For the last step before the output of a micro hobby servo, a gear is needed that turns at 330 rpm on a fixed 1.16 mm steel pin and carries 52 mN m at stall, with 34.7 N on its driving teeth, in grease and damp air. Heights are from the deck: it rests on a gear that ends at 2.8 mm and meets the cover at 8.7 mm; its driver has 9 teeth of module 0.3, a 3.48 mm tip diameter and a span of 2.7 to 4.9 mm, and stands on its own wheel, which has a 9.76 mm tip diameter, ends at 2.7 mm and reaches under this gear; the output wheel has 23 teeth of module 0.4, a 9.5 mm tip diameter and a face from 5.0 to 8.6 mm, on the same axis 5.9 mm away. Ratios are 31:9 and 23:7 at 25° pressure angle, the housing leaves a radius of 5.0 mm up to 5.4 mm and 2.0 mm above, and the need is 2,000,000 a year.

The 34.7 N on the driving teeth decides most of this part. Seven teeth of module 0.4 over a 3.6 mm mesh bear 34.7 / (3.6 x 0.4 x 0.45) = 54 MPa. Nine teeth at the same centre distance and ratio would be about 1.3 times finer, and at the same form factor would bear some 70 MPa. Acetal yields at about 65 and does not weaken in damp air, so it is chosen over nylon.

The gear is one injection moulding. The wheel has 31 teeth, a 9.44 mm tip diameter and a 1.9 mm face. The pinion above it is 3.8 mm long with a 3.72 mm tip diameter, and keeps a rim of 0.47 mm around the 1.2 mm bore.

Three gate pockets, 0.4 mm deep, are spaced evenly under the web, which keeps the wheel round and the gate stubs clear of the wheel below. The bore has a lead-in for the pin.

The model, in build123d:

```python
"""Third gear. The origin is on its axis at the wheel's underside, 2.9 mm above the deck; the pinion points up."""

from math import acos, atan2, cos, hypot, pi, radians, sin, sqrt, tan
from build123d import *

DECK_Z = 16
LEAD_IN = 0.3
END_PLAY = 0.1
STAGES = [(0.2, 9, 48), (0.25, 9, 39), (0.3, 9, 31), (0.4, 7, 23)]
PRESSURE_ANGLE = 25
PINION_SHIFTS = [0.8, 0.9, 0.35, 0.2]  # in modules
TIP_CLEARANCE, BACKLASH = 0.2, [0.3, 0.2, 0.05, 0.05]  # in modules; the bearings' play adds 0.1 or more to the backlash
SWELL = [0.04, 0.04, 0, 0]  # how far a pair grows together in room air
PINION_TIP_D, WHEEL_TIP_D = [2.39, 3.04, 3.48, 3.72], [9.5, 9.76, 9.44, 9.5]
MOTOR_TO_PIN, PIN_TO_OUTPUT = 5.55, 5.9  # under the standard 5.7 and 6, so that the wheels clear the walls
CENTRES = [MOTOR_TO_PIN] + 3 * [PIN_TO_OUTPUT]
WHEEL_T, WHEEL_GAP, DECK_GAP = [0.7, 1.4, 1.9, 3.6], 0.2, 0.4
WHEEL_Z = [DECK_Z + DECK_GAP + k * WHEEL_GAP + sum(WHEEL_T[:k]) for k in range(4)]
GEAR_TOP_Z = [WHEEL_Z[2] - END_PLAY, WHEEL_Z[3] - END_PLAY, WHEEL_Z[3] + WHEEL_T[3]]
DISH_D, DISH_HUB_D, DISH_DEPTH = 7.4, 4.4, [0.1, 0.28, 0.38]
GATES, GATE_RING_R, GATE_POCKET_DEPTH = 3, [2.3, 2.95, 2.2], [0, 0.4, 0.4]
GATE_POCKET_D = 1.2
GATE_POCKET_FLOOR_D = 0.8
PIN_BORE = 1.2
ON_FLOOR = (Align.CENTER, Align.CENTER, Align.MIN)


def level(z):
    return Plane.XY.offset(z)


def polar(r, angle):
    return (r * cos(angle), r * sin(angle))


def involute(angle):
    return tan(angle) - angle


def involute_gear(stage, teeth, shift, tip_r, mate_teeth, mate_tip_r):
    """Outline of a spur gear with a tooth on +X. Where the mate's tips leave the flank, it runs on smoothly into a round root."""
    module, centres, alpha = STAGES[stage][0], CENTRES[stage] - SWELL[stage], radians(PRESSURE_ANGLE)
    base_r, mate_base_r = (module * count / 2 * cos(alpha) for count in (teeth, mate_teeth))
    line_of_action = sqrt(centres ** 2 - (base_r + mate_base_r) ** 2)
    foot_r = hypot(base_r, max(0, line_of_action - sqrt(mate_tip_r ** 2 - mate_base_r ** 2)))
    root_r = centres - mate_tip_r - module * TIP_CLEARANCE
    half_at_base = (pi / 2 + 2 * shift * tan(alpha) - BACKLASH[stage] / 2) / teeth + involute(alpha)
    radii = [foot_r + (tip_r - foot_r) * (k / 4) ** 1.5 for k in range(5)]
    flank = [(r, half_at_base - involute(acos(base_r / r))) for r in radii]
    step, tip_half = 2 * pi / teeth, flank[-1][1]
    gap_half = step / 2 - flank[0][1]
    foot, lean = Vector(polar(foot_r, gap_half)), acos(base_r / foot_r) + gap_half
    pull = foot - Vector(1, tan(lean)) * (foot.X - root_r) * 4 / 3
    root = [(point.length, side * atan2(point.Y, point.X)) for point, side in ((foot, -1), (pull, -1), (pull, 1), (foot, 1))]
    with BuildSketch() as outline:
        with BuildLine():
            for middle in (k * step for k in range(teeth)):
                for side in (-1, 1):
                    Spline([polar(r, middle + side * half) for r, half in flank])
                ThreePointArc([polar(tip_r, middle + side * tip_half) for side in (-1, 0, 1)])
                Bezier([polar(r, middle + step / 2 + angle) for r, angle in root])
        make_face()
    return outline.sketch


def pinion_outline(stage):
    _, teeth, wheel = STAGES[stage]
    return involute_gear(stage, teeth, PINION_SHIFTS[stage], PINION_TIP_D[stage] / 2, wheel, WHEEL_TIP_D[stage] / 2)


def wheel_outline(stage):
    """The wheel takes the shift that its pinion and the centre distance leave."""
    module, pinion, teeth = STAGES[stage]
    alpha = radians(PRESSURE_ANGLE)
    working = acos(module * (pinion + teeth) / 2 * cos(alpha) / CENTRES[stage])
    shift = (involute(working) - involute(alpha)) * (pinion + teeth) / (2 * tan(alpha)) - PINION_SHIFTS[stage]
    return involute_gear(stage, teeth, shift, WHEEL_TIP_D[stage] / 2, pinion, PINION_TIP_D[stage] / 2)


def pinion_teeth(stage, height):
    """A pinion whose teeth are chamfered at the top, where its wheel slides into mesh."""
    top_r = PINION_TIP_D[stage] / 2 - LEAD_IN
    with BuildPart() as part:
        extrude(pinion_outline(stage), height, dir=(0, 0, 1))
        Cone(top_r + height, top_r, height, align=ON_FLOOR, mode=Mode.INTERSECT)
    return part.part


def mouth(d, size=LEAD_IN):
    """Lead-in of a hole of diameter d that opens upward at the origin."""
    with BuildPart() as part:
        Cone(d / 2 - size, d / 2 + size, 2 * size, align=(Align.CENTER, Align.CENTER, Align.MAX))
    return part.part


def on(z, points=((0, 0),), flipped=False):
    """Places at height z, pointing up or down."""
    return Locations(*[Location((x, y, z), (180 * flipped, 0, 0)) for x, y in points])


def compound_gear(stage, bore_d):
    """The wheel of one stage under the pinion of the next."""
    face, height = WHEEL_T[stage], GEAR_TOP_Z[stage] - WHEEL_Z[stage]
    with BuildPart() as gear:
        extrude(wheel_outline(stage), face, dir=(0, 0, 1))
        with BuildSketch(level(face)):
            Circle(DISH_D / 2)
            Circle(DISH_HUB_D / 2, mode=Mode.SUBTRACT)
        extrude(amount=-DISH_DEPTH[stage], mode=Mode.SUBTRACT)
        with on(face):
            add(pinion_teeth(stage + 1, height - face))
        Cylinder(bore_d / 2, height, align=ON_FLOOR, mode=Mode.SUBTRACT)
        if GATE_POCKET_DEPTH[stage]:
            with PolarLocations(GATE_RING_R[stage], GATES):
                Cone(GATE_POCKET_D / 2, GATE_POCKET_FLOOR_D / 2, GATE_POCKET_DEPTH[stage], align=ON_FLOOR, mode=Mode.SUBTRACT)
    return gear.part


stage = 2

with BuildPart() as gear:
    add(compound_gear(stage, PIN_BORE))
    with on(0, flipped=True):
        add(mouth(PIN_BORE), mode=Mode.SUBTRACT)

result = gear.part
```
